- Four of these stand under the corners of a small cylinder's slider and stop it from rolling on a flat anodised rail.
- Datum: slider's underside, below the tube axis; y points outward.
- Rail: 1.1 mm below the underside. The pad must run clear of it when the slider is level, yet hold total roll under 6 degrees. The tube axis is 13 mm above the rail, whose flat top ends at y = 10.2 on one side of the slider and at y = 13.2 on the other.
- Slider: a 2 mm hole, 2.5 mm deep, at y = 5, and a groove 3.4 mm wide and 2 mm deep at y = 8.5. The side is at y = 12 and the end 2.8 mm from the pad's centre.
- Along one side of the slider the groove is 4.2 mm deep, and at one corner there it holds a loose magnet, 3 x 3 mm and 4 mm high, which the pad must shut in. All corners take the same piece.
- Loads of a few newtons, dry. 40,000 a year.

Forty thousand small dry-running pieces call for moulded acetal, and one shape for all corners needs one mould.

The plate is 5 x 7.5 mm and 0.8 mm thick, which leaves 0.3 mm above the rail. It reaches out to y = 11, since a longer lever means less roll: 0.3 mm over 11 mm is about 1.6 degrees one way, and over 10.2 mm, where the rail's flat top ends on the other side, about 1.7 degrees the other way. That makes just over 3 of the 6 degrees, with room left for play in the slider's bushes.

No screw fits in this height, so a 1.8 mm stud presses into the hole. Four ribs stand out to 2.2 mm and crush by 0.1 mm a side, which absorbs the hole's tolerance.

A single stud would let the pad turn. Two heels, 2.8 mm wide and 1.7 mm high, enter the groove and prevent it. They stand 3.4 mm apart, so the 3 mm magnet drops between them with 0.2 mm at each end, and the plate closes the groove below it.

CAD program (OpenSCAD, mm):

```openscad
// Pad. Origin: on the face against the slider, under the tube's axis. The two heels key into the groove and shut in the sensing magnet.

$fn = 96;

MOUTH = 0.3;  // lead-in of the stud and its ribs
PAD_T = 0.8;
// grooves under the slider
KEY_Y = 8.5;
KEY_W = 3.4;
KEY_DEPTH = 2;
KEY_PLAY = 0.3;
SENSE_L = 3;
SENSE_PLAY = 0.2;
PAD_L = 5;
PAD_INNER_Y = 3.5;
PAD_OUTER_Y = 11;
STUD_Y = 5;
STUD_D = 1.8;
STUD_L = 1.8;
STUD_HOLE_D = 2;
STUD_RIBS = 4;
STUD_RIB_D = STUD_HOLE_D + 0.2;
RIB_W = 0.6;

// Half of a round piece's section, from [diameter, z] points.
module half_section(points) {
    polygon([for (p = points) [p[0] / 2, p[1]]]);
}

// Ribs along z from 0 that stand on root_d and reach out to crest_d, with a lead-in at the top.
module crush_ribs(count, root_d, crest_d, length) {
    inside = root_d - 2 * MOUTH;
    intersection() {
        linear_extrude(length)
            for (i = [0 : count - 1])
                rotate((i + 0.5) * 360 / count)
                    translate([0, -RIB_W / 2])
                        square([crest_d, RIB_W]);
        rotate_extrude()
            half_section([[0, 0], [crest_d, 0], [crest_d, length - MOUTH], [inside, length + MOUTH], [0, length + MOUTH]]);
    }
}

module stud() {
    rotate_extrude()
        half_section([[0, 0], [STUD_D, 0], [STUD_D, STUD_L - MOUTH], [STUD_D - 2 * MOUTH, STUD_L], [0, STUD_L]]);
    crush_ribs(STUD_RIBS, STUD_D, STUD_RIB_D, STUD_L - MOUTH);
}

heel_l = (PAD_L - SENSE_L - 2 * SENSE_PLAY) / 2;
key_w = KEY_W - 2 * KEY_PLAY;

union() {
    translate([-PAD_L / 2, PAD_INNER_Y, -PAD_T])
        cube([PAD_L, PAD_OUTER_Y - PAD_INNER_Y, PAD_T]);
    for (side = [-1, 1])
        translate([side * (PAD_L - heel_l) / 2, KEY_Y, 0])
            linear_extrude(KEY_DEPTH - KEY_PLAY)
                square([heel_l, key_w], center = true);
    translate([0, STUD_Y, 0])
        stud();
}
```
